- Holds the two posts of a propeller guard out from a quadcopter's motor.
- Datum: the motor's axis, x outward.
- Clamped between the arm's tip below, 23 mm wide, and the motor's base above, 26 mm across. Four M3 screws pass through on a 16 mm circle, at 45° to the axes. A 7.4 mm spigot on the axis reaches 2 mm up into the part.
- Guard posts at (36.5, ±83), each held by an M3 screw with a 6.9 mm flanged head.
- In a bump each post is pushed inward with 25 N and may move up to 14 mm, but must spring back.
- The propeller blows down on it.
- 800 a year.

The part must give way and come back, so it is polycarbonate, routed from 3 mm clear sheet with the film left on.

Two straight strips run from a disc to the posts, the shortest way and the least area under the propeller. Each strip is 10 mm wide and 73 mm long beyond the disc. A push of 25 N gives 25 × 73 ÷ 50 mm³ = 36 MPa, where the plastic yields near 60, and bends the strip about 6 mm.

The disc is 36 mm across and so reaches past the motor's base all round. Fillets of 3 mm ease the strips into it. Eyes of 14 mm give the flanged heads a full seat, and an 8 mm middle hole lines the part up on the spigot. Upright, at only 3 mm thick, the strips are soft, and a press from above bends them easily.

The model, in CadQuery:

```python
"""Stay. A clear V under the motor, which carries the guard's two posts; stiff in its plane, it bends under a push from above."""

import math
import cadquery as cq

STAY_T = 3
M3_CLEAR = 3.3
MOTOR_PCD, MOTOR_RELIEF = 16, 8  # four M3 on a 16 mm cross
STRIP_W = 10
POST_DX, POST_DY = 36.5, 83  # from the motor's axis
EYE_D = 14
STAY_DISC_D = 36

ends = [(POST_DX, -POST_DY), (POST_DX, POST_DY)]

stay = cq.Workplane("XY").circle(STAY_DISC_D / 2).extrude(STAY_T)
for x, y in ends:
    strip = (
        cq.Workplane("XY")
        .box(math.hypot(x, y), STRIP_W, STAY_T, centered=(False, True, False))
        .rotate((0, 0, 0), (0, 0, 1), math.degrees(math.atan2(y, x)))
    )
    stay = stay.union(strip)
eyes = cq.Workplane("XY").pushPoints(ends).circle(EYE_D / 2).extrude(STAY_T)
stay = stay.union(eyes).edges("|Z").fillet(3)

stay = (
    stay.faces(">Z")
    .workplane(origin=(0, 0, 0))
    .hole(MOTOR_RELIEF)
    .faces(">Z")
    .workplane(origin=(0, 0, 0))
    .polarArray(MOTOR_PCD / 2, 45, 360, 4)
    .hole(M3_CLEAR)
    .faces(">Z")
    .workplane(origin=(0, 0, 0))
    .pushPoints(ends)
    .hole(M3_CLEAR)
)

result = stay
```
